- Half of the pivot of a latch lever that locks a drone's folding arm. Two bolts face each other, one from each side.
- Datum: outer face of the lug it screws into; depths run inward.
- Lug: 8.4 mm thick, M8 thread right through.
- A wedge-locking washer pair, 8.7 × 13.5 × 2.5 mm, lies on the outer face.
- Lever cheek: from 9 to 17 mm deep, with a reamed 6 mm hole. A 0.5 mm wave washer, 6.4 mm bore, fills the gap before it.
- Beyond 17 mm a moving stud passes and must not be touched.
- The lever swings 70° by hand; the latch pulls with up to 2.4 kN, shared by both bolts.
- Outdoors, dust and spray.
- 2,400 a year.

One turned piece does two jobs: an M8 thread grips the lug, and a plain 5.92 mm end carries the lever. The end runs 16.5 mm deep, which uses nearly all of the cheek and stays 0.5 mm short of the stud's path.

Each bolt takes 1.2 kN. It acts about 4.35 mm from the lug's inner face, so the plain end bends with 5.2 N m. On a 5.92 mm pin that is 256 MPa, too much for a soft steel with a margin. I choose 42CrMo4, bought quenched and tempered to 30 HRC and finished in black zinc.

A 2.5 mm relief under the head lies within the washers' thickness, so the full thread starts at the lug's face. The head is a 14 mm hexagon, 4 mm high, just wider than the washers.

CAD program (CadQuery, mm):

```python
"""Lever bolt. Screwed through a lug; the latch lever turns on its plain end.

z = 0 is the lug's outer face and z points out toward the head, so depths in the lug are negative.
"""

import math

import cadquery as cq

LUG_GAP = 13.6
LUG_HALF = 22
STUD_SLOT = 10
TRUNNION_D = 6

BOLT_HEAD = 4
BOLT_RELIEF = 2.5
LEVER_AF = 14
LOCK_WASHER_T = 2.5
LEVER_PROFILE = [
    (2.5, STUD_SLOT / 2 + 0.5 - LUG_HALF),
    (TRUNNION_D / 2 - 0.04, STUD_SLOT / 2 + 1 - LUG_HALF),
    (TRUNNION_D / 2 - 0.04, LUG_GAP - LUG_HALF),
    (4, LUG_GAP + 1 - LUG_HALF),
    (4, LOCK_WASHER_T),
]
LEVER_NECK = (3.1, LOCK_WASHER_T)

(radius, shoulder), top = LEVER_NECK, LEVER_PROFILE[-1][1]

shank = (
    cq.Workplane("XZ")
    .polyline([(0, LEVER_PROFILE[0][1]), *LEVER_PROFILE, (0, top)])
    .close()
    .revolve(360, (0, 0, 0), (0, 1, 0))
)
relief = (
    cq.Workplane("XY")
    .workplane(offset=shoulder)
    .circle(LEVER_AF)
    .circle(radius)
    .extrude(-BOLT_RELIEF)
)
head = (
    cq.Workplane("XY")
    .workplane(offset=top)
    .polygon(6, LEVER_AF / math.cos(math.pi / 6))
    .extrude(BOLT_HEAD)
)

result = shank.cut(relief).union(head)
```
